We need 60 right-hand walls a year for a tracked robot's welded body. Measured back from the front axle and up from the ground, the belly's floor lies at 54, its ends at -63 and 537, its deck at 181 and its 30 mm tabs at 45 and 429. Its ends slope at 45 degrees below 78 and above 131, and its deck is open from 10 to 464. Axles of 12 mm stand 100 high at 0 and 474, the rear one set from 10 forward to 15 back, between M5 screws 18 above and below; each pulls with up to 1,000 N. A tensioner takes M5 screws at 426, 12 above and below the axle. A motor shaft at (112, 145) has M5 screws at (±27, 10) and (0, -29) from it and 8 mm of chain setting. A 151 x 65 mm battery enters an outside box, 69 mm high inside, at (251, 114); its fuse hangs at (363, 116). Lid screws at 93, 189, 285 and 381 stand 10 mm inside the outer face.

Nearly everything on this wall is a hole in one plane, so laser cutting places all of it in one go. I use 3 mm 5052 aluminium, which welds to the belly and bends without cracking.

Whatever must be set gets a slot: 25 mm between centres for the rear axle and its two screws, 8 mm for the motor shaft and its three screws. Between the axle's slot and each screw's slot 8.6 mm of sheet remains. The battery window is 153 x 69 mm, 2 mm longer than the battery and as high as the box inside.

Along the top the sheet turns in as a 20 mm flange with four 4.2 mm holes for clinch nuts. It stiffens the long edge and carries the lid. The holes' edges lie only 1.9 mm from the bend, which can pull them oval, so the laser cuts them at 3 mm and a drill opens them to 4.2 mm after bending. The flange stops 1.5 mm short of the wall's full-height ends, a relief narrow enough to be welded shut. Notches 30.2 mm long drop over the belly's tabs with 0.2 mm of play.

CAD program (CadQuery, mm):

```python
"""Right side."""

import cadquery as cq

WHEELBASE = 474  # ten pitches of the track
BELT_T = 5
CLEAT_H = 7
CORE_R = 88
BLOCK_W = 30
BLOCK_SCREW = 18
AXLE_HOLE = 13.2
TRACK_SLACKEN, TRACK_TIGHTEN = 10, 15
JACK_W = 16
JACK_SCREW = 12
JACK_GAP = 25
MOTOR_AT = (112.3, 145)  # y and z
MOUNT_SCREWS = ((-27, -10), (27, -10), (0, 29))
CHAIN_SETTING, SHAFT_SLOT = 8, 14
SHEET, BEND_R = 3, 3
HULL_W = 252
FLOOR_Z, CHIN_Z, BROW_Z, DECK_Z = 54, 78, 131, 181
NOSE = 63  # ahead of the front axle; the tail is alike
LIP_Y, FLANGE_W = 10, 20
RELIEF_W, RELIEF_H = 1.5, 8  # bend reliefs, narrow enough to be welded shut with the seam
TAB_L, TAB_Y, TAB_PLAY = 30, 45, 0.2  # tabs on the floor locate the walls for welding
LID_SCREW_X = 116
LID_SCREW_Y = 3
LID_ALONG = 6
BOX_H = 75
BOX_Y = 251
BOX_Z = 114
CLINCH_HOLE = 4.2
BATTERY_L = 151
BATTERY_PLAY = 2  # lengthwise, in the wall's window; such cases differ by 1 mm
HOLDER_EAR = 13
BATTERY_FUSE_AT = (350, 116)
CLEAR = {3: 3.4, 4: 4.5, 5: 5.5}
AXLE_Z = CORE_R + BELT_T + CLEAT_H
WALL_OUT = HULL_W / 2
MID_Y = WHEELBASE / 2
JACK_Y = WHEELBASE - BLOCK_W / 2 - JACK_GAP - JACK_W / 2
TABS_Y = (TAB_Y, WHEELBASE - TAB_Y)
LID_ROWS = [(WHEELBASE + 2 * LID_SCREW_Y) * k / (LID_ALONG - 1) - LID_SCREW_Y for k in range(LID_ALONG)]
LID_SIDE_Y = LID_ROWS[1:-1]
FUSE_STUD = (BATTERY_FUSE_AT[0] + HOLDER_EAR, BATTERY_FUSE_AT[1])


def both_sides(points):
    """A closed outline from its right half."""
    return [*points, *((-x, y) for x, y in reversed(points))]


def hull_plate():
    """The hull from the side, in y and z: a 45 degree chin and brow at each end."""
    chin, brow, half = CHIN_Z - FLOOR_Z, DECK_Z - BROW_Z, MID_Y + NOSE
    points = both_sides([(half - chin, FLOOR_Z), (half, CHIN_Z), (half, BROW_Z), (half - brow, DECK_Z)])
    return (
        cq.Workplane("YZ")
        .polyline([(MID_Y + y, z) for y, z in points])
        .close()
        .extrude(SHEET)
        .edges("|X")
        .fillet(BEND_R + SHEET)
    )


def side_wall():
    """The flat part of a side wall, in y and z, with its battery window and setting slots."""
    window = (
        cq.Workplane("YZ", origin=(0, BOX_Y, BOX_Z))
        .rect(BATTERY_L + BATTERY_PLAY, BOX_H - 2 * SHEET)
        .extrude(SHEET)
        .edges("|X")
        .fillet(1.5)
    )
    wall = (
        hull_plate()
        .pushPoints([(MID_Y, DECK_Z)])
        .rect(WHEELBASE - 2 * LIP_Y, 2 * RELIEF_H)
        .cutBlind(SHEET)
        .pushPoints([(y, FLOOR_Z) for y in TABS_Y])
        .rect(TAB_L + TAB_PLAY, 2 * SHEET)
        .cutBlind(SHEET)
        .cut(window)
    )
    for dz, d in ((0, AXLE_HOLE), (BLOCK_SCREW, CLEAR[5]), (-BLOCK_SCREW, CLEAR[5])):
        wall = (
            wall.pushPoints([(0, AXLE_Z + dz)])
            .circle(d / 2)
            .cutBlind(SHEET)
            .pushPoints([(WHEELBASE + (TRACK_TIGHTEN - TRACK_SLACKEN) / 2, AXLE_Z + dz)])
            .slot2D(TRACK_TIGHTEN + TRACK_SLACKEN + d, d)
            .cutBlind(SHEET)
        )
    motor_y, motor_z = MOTOR_AT
    return (
        wall.pushPoints([(JACK_Y, AXLE_Z + JACK_SCREW), (JACK_Y, AXLE_Z - JACK_SCREW)])
        .circle(CLEAR[5] / 2)
        .cutBlind(SHEET)
        .pushPoints([MOTOR_AT])
        .slot2D(CHAIN_SETTING + SHAFT_SLOT, SHAFT_SLOT)
        .cutBlind(SHEET)
        .pushPoints([(motor_y + y, motor_z - z) for y, z in MOUNT_SCREWS])  # the right motor plate hangs upside down
        .slot2D(CHAIN_SETTING + CLEAR[5], CLEAR[5])
        .cutBlind(SHEET)
        .pushPoints([FUSE_STUD])
        .circle(3 / 2)
        .cutBlind(SHEET)
    )


def bent_angle(plane, width, height):
    """The section of a sheet bent at right angles: its outer corner at the origin, its legs along +x and +y."""
    outer = BEND_R + SHEET
    return (
        cq.Workplane(plane)
        .moveTo(outer, 0)
        .lineTo(width, 0)
        .lineTo(width, SHEET)
        .lineTo(outer, SHEET)
        .tangentArcPoint((SHEET, outer), relative=False)
        .lineTo(SHEET, height)
        .lineTo(0, height)
        .lineTo(0, outer)
        .tangentArcPoint((outer, 0), relative=False)
        .close()
    )


flange_plane = cq.Plane(origin=(0, MID_Y, DECK_Z), xDir=(1, 0, 0), normal=(0, 1, 0))
flange = bent_angle(flange_plane, FLANGE_W, RELIEF_H).extrude(MID_Y - LIP_Y - RELIEF_W, both=True)

plate = (
    side_wall()
    .union(flange)
    .copyWorkplane(cq.Workplane("XY", origin=(0, 0, DECK_Z)))
    .pushPoints([(WALL_OUT - LID_SCREW_X, y) for y in LID_SIDE_Y])
    .hole(CLINCH_HOLE, SHEET)
)

result = plate
```
